The moulded case of a three-pole breaker is open at the back, where wells hold current sensors and live screw heads. A barrier must close it.

Positions: x from the middle, z from the case's underside.
- The case's rear face runs from z 1 to 293, between two steel cheeks 284 apart that stand out behind it.
- Six copper bars, 50 x 15, come straight out at x -95, 0, 95 and z 60, 156.
- Holes for 4.2 tapping screws: x ±47.5, z 85 and 206.
- The sensors lie loose in their wells, 0.2 below the rear face, and must stay there.
- A shutter stands 10.8 behind the rear face when the breaker is connected.
- 690 V, 12 kV impulse; keep 14 mm from live metal to other metal.
- -5 to 40 °C around the breaker.
- Yearly need: 2,000.

The barrier must insulate and keep three sensors in place, and it is flat. I rout it from 3 mm GPO-3 laminate, a glass polyester that resists tracking. That needs no mould.

It measures 281.6 x 290.6, which leaves 1.2 to each cheek and keeps the lower edge on the case's rear face. The six windows are 51 x 16, so each bar has 0.5 free all round and little of the wells stays open. The bars' corners are square, which a router cannot match: a common 6 mm cutter leaves a radius of 3, which they would foul by 0.5, and a 3 mm cutter alone would leave them less than 0.1. So each window corner has a relief: a 3 mm cutter, run 0.7 further out along the diagonal, keeps the 0.5 there.

The plate lies directly on the case. The sensors can therefore move by only 0.2, and need no screws of their own.

Four holes of 4.5 take the screws between the poles. Their heads stay about 24 from the nearest bar, where 14 is asked. Plate and heads together stand 6.5 behind the case, so 4.3 is left in front of the shutter.

The model, in FreeCAD:

```python
"""Back plate. Its y is the height above the case's underside plus 124, and its z runs through the thickness. The copper bars are called stabs."""

import FreeCAD as App
import Part
from FreeCAD import Vector

SIDES = (-1, 1)
CLEAR = {3: 3.4, 4: 4.5, 5: 5.5, 6: 6.6, 8: 9}
POLE_PITCH = 95
POLES = (-POLE_PITCH, 0, POLE_PITCH)
BAR_T = 15
MID_Z, STAB_RISE = 232, 48  # stabs' height
LINE_Z, LOAD_Z = MID_Z + STAB_RISE, MID_Z - STAB_RISE
STABS = [(x, z) for z in (LINE_Z, LOAD_Z) for x in POLES]
LAMINATE = 3
CASE_W = 142
CASE_Z = (124, 417)
BACK_SCREWS = [(s * POLE_PITCH / 2, z) for s in SIDES for z in (209, 330)]
STAB_W = 50
RELIEF_D = 3  # the router's cutter; it runs out at the windows' corners to clear the stabs' square ones
RELIEFS = [(x + s * (STAB_W - 1) / 2, z + up * (BAR_T - 1) / 2) for x, z in STABS for s in SIDES for up in SIDES]


def inset(us, vs, by, radius):
    """A plate within the spans us and vs, with rounded corners."""
    box = Part.makeBox(us[1] - us[0] - 2 * by, vs[1] - vs[0] - 2 * by, LAMINATE,
                       Vector(us[0] + by, vs[0] + by, 0))
    corners = [e for e in box.Edges if abs(e.CenterOfMass.z - LAMINATE / 2) < 1e-6]
    return box.makeFillet(radius, corners)


def around(centre, wide, high):
    """A cutter for a rectangular opening through the plate."""
    return Part.makeBox(wide, high, LAMINATE + 2,
                        Vector(centre[0] - wide / 2, centre[1] - high / 2, -1))


def holes(d, centres):
    """Cutters for round holes through the plate."""
    return [Part.makeCylinder(d / 2, LAMINATE + 2, Vector(x, y, -1)) for x, y in centres]


plate = inset((-CASE_W, CASE_W), CASE_Z, 1.2, 2)
plate = plate.cut([around(stab, STAB_W + 1, BAR_T + 1) for stab in STABS])
plate = plate.cut(holes(RELIEF_D, RELIEFS))
plate = plate.cut(holes(CLEAR[4], BACK_SCREWS))

result = plate
Part.show(result)
```
